This piece holds a small gripper, its servo, a circuit board and a camera on the end of a hanging arm. Axes in mm from the arm's end face: y forward, x across, z out of the palm.

- Arm: four M3 screws 26 off the axis, on x and z.
- Board: front at y=22; 2.2 mm screws at (x,z) (-8.6,-11.5) and (19.5,-11.5). Joints and sockets stand forward within 36x9 at (4,4.2) and 6x26 at (-14.5,-6).
- Palm: 3 mm sheet centred on z=20, shoulders at y=25.5, 9 mm tabs at x=±11 back to y=22; M3 screws at (-17,14.5) and (-5,14.5).
- Servo: case from x=-6.1 to 16.8, ears' undersides at z=-1, 2 mm screws at x=-8.6 and 19.3, y=32.1.
- Camera plate: back at y=47; 2.2 mm screws at x=±22, z=-8.5 and -18.5.

The gripper holds 50 g at y=137. Five a year.

Five neighbours meet here in three directions, but the load is small: 0.49 N × 111.5 mm = 55 N mm at the palm's shoulders. One PLA print does it all, built on the disc's back with the rest standing up.

The base is a disc, 64 mm across and 3.5 mm thick, from y = 22 to 25.5. The board lies on its back and the palm's shoulders on its front. The palm's tabs enter slots with 0.4 mm of play. Two overlapping windows make room for the board's joints and sockets, and two bosses, 3 mm proud, give its screws more depth.

Two cheeks, 6 mm thick and 50 mm over both, reach forward to y = 47 and take the camera plate's screws in their ends. Each has a 17 × 3.5 mm slot. The servo sits between them. A pillar rises from the disc under each of its ears, 0.2 mm clear of the case.

CAD program (CadQuery, mm):

```python
"""Carrier. A disc with two slotted cheeks that carry the camera plate and house the grip servo between them."""

import math
import cadquery as cq

PRINT_PLAY = 0.4
GRIP_SERVO = dict(length=22.8, width=12.2, ears=32.3, ear_t=2.5, pitch=27.8, across=(0,), hole=2, up=6.8, down=15.9, axis=6.1,
                  collar=11.6, collar_h=4, cover=5.6, spline=4.8, teeth=21, spline_h=3, screw=2, wire=1.1)
PILOT = 1.7  # for 2.2 mm thread-forming screws
DISC_D, DISC_Y, DISC_T, WRIST_SCREW_R = 64, 22, 3.5, 26
DISC_FACE = DISC_Y + DISC_T
CHEEK_T, CHEEK_SLOT_W, CHEEK_SLOT_L, CHEEK_SLOT_Y = 6, 3.5, 17, 35
POST_PITCH = 10
VISOR_Y = 47
VISOR_W = 50
VISOR_TOP = -5
VISOR_BOTTOM = -24
VISOR_EDGE = 1
LENS_Z = -13.5
SHEET_T, PLAY = 3, 0.1
PALM_Z = 18.5
LINK_Z = PALM_Z - PLAY - SHEET_T
PALM_TAB_X, PALM_TAB_W = 11, 9
CLEAT_W = 8
CLEAT_PITCH = 12
MODULE = 1.25
PINION_WHEEL = 10
LINK_WHEEL = 17
OUTER_PIVOT = cq.Vector(21.5, 45)
PINION_WAY = 230
ARM_RECESS = 1.8
ARM_CAP = 0.8
WRIST_BOARD_SCREWS = [(-8.6, -11.5), (19.5, -11.5)]
WRIST_BOSS = 3
DISC_WINDOWS = [(4, 4.2, 36, 9), (-14.5, -6, 6, 26)]  # x, z, wide, high: room for solder joints and sockets


def polar(r, angle, z=0):
    return cq.Vector(r * math.cos(math.radians(angle)), r * math.sin(math.radians(angle)), z)


def servo_middle(s):
    return s["axis"] - s["length"] / 2


def ear_holes(s):
    return [(servo_middle(s) + side * s["pitch"] / 2, y) for side in (-1, 1) for y in s["across"]]


def spline_top(s):
    return s["up"] + s["collar_h"] + s["spline_h"]


def row(count, pitch):
    return [(k - (count - 1) / 2) * pitch for k in range(count)]


def across(y):
    """A plane across the wrist, with its x and z; it faces the arm."""
    return cq.Workplane("XZ", origin=(0, y, 0))


def rounded_rect(x, y, wide, high, radius):
    return cq.Sketch().push([(x, y)]).rect(wide, high).reset().vertices().fillet(radius)


WRIST_SCREWS = [polar(WRIST_SCREW_R, 90 * k).toTuple()[:2] for k in range(4)]
POSTS = [(x, LENS_Z + z) for x in row(2, VISOR_W - CHEEK_T) for z in row(2, POST_PITCH)]
CLEAT_AT = (-PALM_TAB_X, PALM_Z - CLEAT_W / 2)
CLEAT_SCREWS = [(CLEAT_AT[0] + x, CLEAT_AT[1]) for x in row(2, CLEAT_PITCH)]
PINION_AT = OUTER_PIVOT + polar(MODULE * (LINK_WHEEL + PINION_WHEEL) / 2, PINION_WAY)
GRIP_Z = LINK_Z - ARM_RECESS - ARM_CAP - spline_top(GRIP_SERVO)


def visor_outline():
    """The camera's mount seen from the front; its lower corners follow the disc's rim."""
    return (
        cq.Sketch()
        .push([(0, (VISOR_TOP + VISOR_BOTTOM) / 2)])
        .rect(VISOR_W, VISOR_TOP - VISOR_BOTTOM)
        .reset()
        .push([(0, 0)])
        .circle(DISC_D / 2 - VISOR_EDGE / 2, mode="i")
        .reset()
        .vertices()
        .fillet(VISOR_EDGE)
        .reset()
    )


cheeks = across(VISOR_Y).placeSketch(visor_outline()).extrude(VISOR_Y - DISC_FACE)
cheeks = cheeks.cut(across(VISOR_Y).rect(VISOR_W - 2 * CHEEK_T, DISC_D).extrude(VISOR_Y - DISC_FACE))
cheeks = cheeks.cut(
    cq.Workplane("YZ")
    .placeSketch(rounded_rect(CHEEK_SLOT_Y, LENS_Z, CHEEK_SLOT_L, CHEEK_SLOT_W, VISOR_EDGE))
    .extrude(VISOR_W, both=True)
)

disc = (
    across(DISC_FACE)
    .circle(DISC_D / 2)
    .pushPoints(WRIST_SCREWS + CLEAT_SCREWS)
    .circle(1.7)
    .pushPoints([(side * PALM_TAB_X, PALM_Z + SHEET_T / 2) for side in (1, -1)])
    .rect(PALM_TAB_W + PRINT_PLAY, SHEET_T + PRINT_PLAY)
    .extrude(DISC_T)
)
for x, z, wide, high in DISC_WINDOWS:
    disc = disc.cut(across(DISC_FACE).placeSketch(rounded_rect(x, z, wide, high, 1)).extrude(DISC_T))

carrier = disc.union(cheeks)
carrier = carrier.cut(across(VISOR_Y).pushPoints(POSTS).circle(PILOT / 2).extrude(8))

for x, _ in ear_holes(GRIP_SERVO):  # a pillar under each ear of the micro servo
    pillar = cq.Workplane("XY", origin=(PINION_AT.x + x, DISC_FACE, GRIP_Z - 7)).box(
        4.6, PINION_AT.y + 4 - DISC_FACE, 7, centered=(True, False, False)
    )
    screw = (
        cq.Workplane("XY", origin=(PINION_AT.x + x, PINION_AT.y, GRIP_Z))
        .circle(0.8 * GRIP_SERVO["hole"] / 2)
        .extrude(-7)
    )
    carrier = carrier.union(pillar).cut(screw)

carrier = carrier.union(
    across(DISC_Y).pushPoints(WRIST_BOARD_SCREWS).circle(2.2).extrude(-(DISC_T + WRIST_BOSS))
)
carrier = carrier.cut(
    across(DISC_Y).pushPoints(WRIST_BOARD_SCREWS).circle(PILOT / 2).extrude(-(DISC_T + WRIST_BOSS - 0.8))
)

result = carrier
```
